A handle frame is gripped onto a square hanging tube. Its carrier lies on one side of the tube, and this part pulls against the opposite side.

- Tube: 60 mm square outside, with corners rounded to 8 mm.
- Carrier: has four M8 threads, 72 mm apart across the tube and 64 mm apart along it. M8 bolts come from this part's side and are tightened to about 10 kN each.
- The frame hangs 250 mm out to one side and is pushed by hand with up to 80 N. It must neither slip nor turn.
- Operators work close by, so there may be no sharp corners.
- Factory air; colour as the tube.
- Make 150 a year.

Bolt force bends this plate over the tube's edges. The tube's flat face ends 22 mm from the middle and the bolts lie at 36 mm, so two bolts of 10 kN act over 14 mm and give 280 Nm.

I take S355, 10 mm thick and 92 mm along the tube, which gives 183 MPa. At 6 mm it would be about 510 MPa, and the plate would bend and lose its grip.

It measures 100 × 92 mm with 6 mm corner radii, and leaves 14 mm of metal outside each bolt's centre both ways. The four holes are 9 mm, plain clearance for M8, as the threads are in the carrier. Everything is a flat outline, so the laser cuts the part in one go. That leaves sharp edges and burrs round both faces, which could cut a hand, so the tumbler breaks all edges by about 0.3 mm before the part is painted. The model draws them square.

The model, in CadQuery:

```python
"""Clamp plate."""

import cadquery as cq

CLEAR = {3: 3.4, 4: 4.5, 5: 5.5, 6: 6.6, 8: 9, 10: 11, 12: 13.5, 16: 17.5}
CLAMP_W = 100
CLAMP_H = 92
CLAMP_T = 10
CLAMP_PITCH = (72, 64)


result = (
    cq.Workplane("XY")
    .box(CLAMP_W, CLAMP_H, CLAMP_T, centered=(True, True, False))
    .edges("|Z")
    .fillet(6)
    .faces(">Z")
    .workplane(origin=(0, 0, CLAMP_T))
    .rarray(*CLAMP_PITCH, 2, 2)
    .hole(CLEAR[8])
)
```
